First barrier against chaff, dust and splashes, turning in front of a bearing's rubber seal. Distances are from the ball plane.

- Carried and driven by the inner ring, 29.6 mm h6 across.
- Outer ring, stationary: 42.2 mm mouth, opening to 42.6 mm at its end face, 8.0 mm out.
- Seal, stationary: rubber up to 6.95 mm out near the inner ring; steel flange up to 6.8 mm out near the mouth.
- Set screw holes in the inner ring begin 10.3 mm out and must stay free.
- Surplus grease must be able to get past.
- Up to 4,900 rpm, either direction; no outside load.
- −20 to 100 °C, damp.
- Two per bearing, 400,000 a year.

A thin disc that only has to turn and throw dirt off can be pressed from 0.4 mm DC01, blackened against damp.

The rim is drawn inward, into the outer ring's mouth. At 41.2 mm across it leaves a 0.5 mm gap at its edge, narrow for chaff yet open for old grease. The edge reaches 7.1 mm from the ball plane, 0.3 mm short of the seal's flange.

The hub is drawn the other way, outward, because the seal leaves no room inside. It ends at 10.1 mm, 0.2 mm before the screw holes. Its bore is 29.52 mm, nominally 0.08 mm tight. That strains the hub by 0.27%, past yield, so its grip depends on the steel's yield more than on the exact fit. At about 200 MPa of hoop stress it holds roughly 90 N endways, ample for a part of a few grams.

The model, in OpenSCAD:

```openscad
// Flinger, about z: z = 0 is the outer face of its disc, 8.1 mm from the ball plane, and +z points outward.

$fn = 180;

land_r = 14.8;
flinger_r = 20.6;
flinger_hub = 2;
flinger_t = 0.4;
flinger_bend = 0.5;
flinger_rim = 1;
flinger_tight = 0.08;

// The section of the stepped plug under the flinger's outside (inset 0) or inside (inset = its thickness).
// The trim keeps the rounding of its end corners clear of the flinger.
module flinger_form(inset, trim = 1) {
    hub = land_r - flinger_tight / 2 + flinger_t - inset;
    rim = flinger_r - inset;
    outer_bend = flinger_bend + flinger_t - inset;
    inner_bend = flinger_bend + inset;

    offset(r = outer_bend) offset(delta = -outer_bend)
        offset(r = -inner_bend) offset(delta = inner_bend)
            polygon([
                [-trim, -flinger_rim - trim],
                [rim, -flinger_rim - trim],
                [rim, -inset],
                [hub, -inset],
                [hub, flinger_hub + trim - inset],
                [-trim, flinger_hub + trim - inset]
            ]);
}

module flinger() {
    rotate_extrude()
        intersection() {
            difference() {
                flinger_form(0);
                flinger_form(flinger_t);
            }
            translate([0, -flinger_rim])
                square([flinger_r + 1, flinger_rim + flinger_hub]);
        }
}

flinger();
```
